Design the floating platform for a 120 g action camera on a racing quadcopter. Taking the middle of its four rubber dampers as origin, nose toward -y, the dampers are at (±20.5, -26) and (±15.5, 26) mm; each has a 6.5 mm neck, 10 mm flanges and a groove for 1.5 mm sheet. The camera is held by 12 mm straps and presses with 9.6 N at full throttle, while the platform moves 3 mm down and 2 mm up and tilts by up to 8.4 degrees. Propellers sweep to within 36.5 mm of the centreline on both sides. The platform should be light, bright and proof against damp grass, and may not shed glass or carbon fibres. We build 100 a year.

The load is light. With all of it midway between the damper pairs, the plate sees 9.6 x 52 / 4 = 125 N mm. Across the slots 31 mm of width remains, so 1.5 mm sheet carries 125 / (31 x 1.5² / 6) = 11 MPa. Phenolic laminate with paper or cotton filling takes that easily, has about half the density of aluminium and comes in orange. The thickness suits the damper grooves.

I mill it 57 mm wide, which keeps it 8 mm inside the propeller circles at rest and leaves room for twist. Four 15 x 2.5 mm slots along the sides and two of 21 mm across let the straps run either way. Two 3.2 mm holes near the front take screws or ties.

A deep notch at the rear and a shallow one at the front shape the ends. The thinnest edge, about 2 mm, is outside the rear damper holes and is its weak spot.

CAD program (CadQuery, mm):

```python
"""Camera plate. The origin is the quadcopter's centre, 64 mm behind the middle of the four dampers; the nose points to -y."""

import cadquery as cq

HOLE = 3.2
PLATE_T = 1.5
SLOT_W = 2.5
FRONT_DAMPER = (20.5, -90)
REAR_DAMPER = (15.5, -38)
DAMPER_NECK = 6.5
EAR_TIP, REAR_NOTCH, REAR_NOTCH_R, EAR_TIP_R = (9, -29.5), (6.5, -46.5), 6, 2.5
CAMERA_HALF, CAMERA_REAR, CAMERA_FRONT, CAMERA_REAR_R, CAMERA_FRONT_R = 28.5, -38, -103.5, 6, 12
FRONT_NOTCH, FRONT_NOTCH_MOUTH, FRONT_NOTCH_R = (6, -100.5), 11.5, 6
STRAP_X, STRAP_YS, STRAP_L = 22.5, (-49, -68), 15
CROSS_SLOT_X, CROSS_SLOT_YS, CROSS_SLOT_L = 6.5, (-64, -83.5), 21
CAMERA_HOLE_AT = (6.5, -94)


def both(*points):
    """Each point and its mirror image across x = 0."""
    return [(side * x, y) for x, y in points for side in (1, -1)]


def symmetric(*half):
    """The outline whose right half runs through these points, from -y to +y."""
    return [*half, *((-x, y) for x, y in reversed(half) if x)]


DAMPERS = both(FRONT_DAMPER, REAR_DAMPER)

half = [
    (FRONT_NOTCH, FRONT_NOTCH_R),
    ((FRONT_NOTCH_MOUTH, CAMERA_FRONT), FRONT_NOTCH_R),
    ((CAMERA_HALF, CAMERA_FRONT), CAMERA_FRONT_R),
    ((CAMERA_HALF, CAMERA_REAR), CAMERA_REAR_R),
    (EAR_TIP, EAR_TIP_R),
    (REAR_NOTCH, REAR_NOTCH_R),
]
plate = (
    cq.Workplane("XY")
    .polyline(symmetric(*(point for point, _ in half)))
    .close()
    .extrude(PLATE_T)
)
for point, radius in half:
    right, left = (
        cq.selectors.NearestToPointSelector((x, y, PLATE_T / 2)) for x, y in both(point)
    )
    plate = plate.edges(right + left).fillet(radius)

# strap slots; the cross slots stand off centre
plate = (
    plate.pushPoints(both(*((STRAP_X, y) for y in STRAP_YS)))
    .slot2D(STRAP_L, SLOT_W, 90)
    .cutThruAll()
    .pushPoints([(CROSS_SLOT_X, y) for y in CROSS_SLOT_YS])
    .slot2D(CROSS_SLOT_L, SLOT_W)
    .cutThruAll()
)
plate = (
    plate.pushPoints(DAMPERS)
    .circle(DAMPER_NECK / 2)
    .cutThruAll()
    .pushPoints(both(CAMERA_HOLE_AT))
    .circle(HOLE / 2)
    .cutThruAll()
)

result = plate
```
